Needed: the shaft that brings a pedal actuator's torque out to its arm. 200 a year. Datum, mm: front end 0, rearwards positive.

- Arm: 22 bore, 2 deep; three M3 screws on a 16 circle entering 6.3, and three 3 mm dowels midway between, one of them on the arm's line. Midway between the stops the arm stands 30 degrees above level, leaning to one side in left pods and to the other in right ones.
- Lip seal for 22, at 4.5 to 11.5, in muddy water.
- Bearings 25 x 37 x 7 at 15 to 22 and 33 to 40. Between them a sleeve with a magnet, clocked by a 2 mm pin at 30, which lies level midway between the stops.
- End stops: a fixed pocket, radius 26, from 40.1 to 53. Its stop faces run from radius 15.5 outwards, 4 beside radial lines at 45 degrees either side of level. A 6 mm buffer in each, 20 out along that line and 1.2 proud, leaves bare metal mainly from 15 to 17.8 out. Both sides should bear together.
- Coupling ring, 26 outside and 18 inside, front face at 45.25, with a slot 8.03 wide and 3 deep. Through it comes a 16 mm barrel with a shaft end that reaches forward to 37.5.

Torque: 9.8 N m from the drive, 31 N m from the arm into the stops.

Water at the seal and hard contact at the stops point to stainless 420, bought tempered. I turn both bearing seats and the seal's land in one chucking, so they run true.

The front end is 21.98 mm across for arm and seal, with a slim lead that the lip can ride up. The front bearing seat is 25 mm and the rear 25.01 mm, so the rear bearing passes the front seat lightly. A 27 mm shoulder and one circlip groove hold bearings and sleeve.

At the back a bar 8 mm wide and 46 mm long crosses the shaft. Its two ends are the stop wings. At 31 N m each takes about 945 N, and as they bear together the bearings feel none of it. The last 2.75 mm of the same bar also engage the coupling ring, which saves a separate set of dogs.

An 18 mm socket from the rear clears the barrel by 1 mm. It leaves 3.5 mm of wall under the rear bearing.

The part in build123d (millimetres):

```python
"""Output shaft. z runs rearwards along the axis, with the front end at z = 60; at mid travel y points up."""

import math
from build123d import *

NEUTRAL = 30
PITCH = {2.5: 0.45, 3: 0.5, 4: 0.7, 5: 0.8}
LEAD = 0.4  # lead-in of bores, spigots and shaft ends
FIT_PLAY, PRESS = 0.02, 0.02  # of pilots and sliding pins; holes for pressed pins are reamed under size
REAM_STOCK = 0.2
POINT = math.tan(math.radians(31))  # height of a drill's point over its radius
HUB_X = 43
HUB_L = 19
HUB_PCD = 16
HUB_RECESS = 2
HUB_DOWEL_D = 3
SHAFT_X0 = HUB_X + HUB_L - HUB_RECESS
LAND_D, LAND_X1, SHOULDER_D = 22, 71.8, 27
LAND_LEAD, LAND_LEAD_L = 0.5, 0.9  # the seal's lip rides up it at 30 degrees
BEARING_W = 7
BEARING_XS = (75, 93)
JOURNAL_D, REAR_JOURNAL_D = 25, 25.01  # js5 and k5: the rear bearing passes the front seat lightly
SHOULDER_X = BEARING_XS[1] + BEARING_W
SHAFT_CLIP_D = 23.9
SHAFT_CLIP_W = 1.3
HUB_TAP_DEEP, HUB_DRILL_DEEP, DOWEL_SEAT = 7.5, 9, 5
SOCKET_D, SOCKET_X0 = 18, 96.5  # room for the coupling's hub
WING_X0, WING_X1, WING_R, WING_W, WING_ROOT = 101, 108, 23, 8, 3
DOG_L = 3
DOG_X = WING_X1 - DOG_L  # the roots of the wings are the shaft's dogs
SHAFT_X1 = WING_X1
SLEEVE_X, SLEEVE_L = BEARING_XS[0] + BEARING_W, BEARING_XS[1] - BEARING_XS[0] - BEARING_W
MAGNET_T = 5
MAGNET_X = SLEEVE_X + (SLEEVE_L - MAGNET_T) / 2
INDEX_X = MAGNET_X + MAGNET_T
INDEX_D = 2
INDEX_SEAT = 3
TOP = (Align.CENTER, Align.CENTER, Align.MAX)


def polar(r, degrees):
    return r * math.cos(math.radians(degrees)), r * math.sin(math.radians(degrees))


def turned(outline):
    """A solid of revolution about z, from (diameter, z) round its half section."""
    with BuildPart(mode=Mode.PRIVATE) as solid:
        with BuildSketch(Plane.XZ):
            with BuildLine():
                Polyline(*[(d / 2, z) for d, z in outline], close=True)
            make_face()
        revolve(axis=Axis.Z)
    return solid.part


def blind_hole(d, deep, drill, drill_deep):
    """A tapped or reamed hole down from z = 0, with its drill's further depth and point."""
    return turned([(0, 0), (d, 0), (d, -deep), (drill, -deep), (drill, -drill_deep), (0, -drill_deep - drill / 2 * POINT)])


SHAFT_SCREWS = [polar(HUB_PCD / 2, NEUTRAL + angle) for angle in (60, 180, 300)]  # with the shaft at mid travel
SHAFT_DOWELS = [polar(HUB_PCD / 2, NEUTRAL + angle) for angle in (0, 120, 240)]


def winged(core, reach, root, turn=0):
    """A round core with a bar across it, blended into it."""
    with BuildSketch(mode=Mode.PRIVATE) as section:
        Circle(core / 2)
        Rectangle(2 * reach, WING_W, rotation=turn)
        fillet(section.vertices().sort_by_distance((0, 0, 0))[:4], root)
    return section.sketch


land, clip = LAND_D - FIT_PLAY, BEARING_XS[0] - SHAFT_CLIP_W
with BuildPart() as shaft:
    add(turned([(0, SHAFT_X0), (land - 2 * LAND_LEAD, SHAFT_X0), (land, SHAFT_X0 + LAND_LEAD_L), (land, LAND_X1), (JOURNAL_D - LEAD, LAND_X1), (JOURNAL_D, LAND_X1 + LEAD),
                (JOURNAL_D, clip), (SHAFT_CLIP_D, clip), (SHAFT_CLIP_D, BEARING_XS[0]), (JOURNAL_D, BEARING_XS[0]),
                (JOURNAL_D, BEARING_XS[1] - LEAD), (REAR_JOURNAL_D, BEARING_XS[1]), (REAR_JOURNAL_D, SHOULDER_X), (SHOULDER_D, SHOULDER_X), (SHOULDER_D, WING_X0), (0, WING_X0)]))
    with BuildSketch(Plane.XY.offset(WING_X0)):
        add(winged(SHOULDER_D, WING_R, WING_ROOT))
        Circle(WING_R, mode=Mode.INTERSECT)
    extrude(amount=DOG_X - WING_X0)
    with BuildSketch(Plane.XY.offset(DOG_X)):
        Circle(WING_R)
        Rectangle(2 * WING_R, WING_W, mode=Mode.INTERSECT)
    extrude(amount=DOG_L)
    with Locations((0, 0, SHAFT_X1)):
        Cylinder(SOCKET_D / 2, SHAFT_X1 - SOCKET_X0, align=TOP, mode=Mode.SUBTRACT)
    with Locations(Location((JOURNAL_D / 2, 0, INDEX_X), (0, 90, 0))):
        add(blind_hole(INDEX_D - PRESS, INDEX_SEAT, INDEX_D - REAM_STOCK, INDEX_SEAT + 1), mode=Mode.SUBTRACT)
    with Locations(*[Location((x, y, SHAFT_X0), (180, 0, 0)) for x, y in SHAFT_SCREWS]):
        add(blind_hole(3, HUB_TAP_DEEP, 3 - PITCH[3], HUB_DRILL_DEEP), mode=Mode.SUBTRACT)
    with Locations(*[Location((x, y, SHAFT_X0), (180, 0, 0)) for x, y in SHAFT_DOWELS]):
        add(blind_hole(HUB_DOWEL_D - PRESS, DOWEL_SEAT, HUB_DOWEL_D - REAM_STOCK, DOWEL_SEAT + 1), mode=Mode.SUBTRACT)

result = shaft.part
```
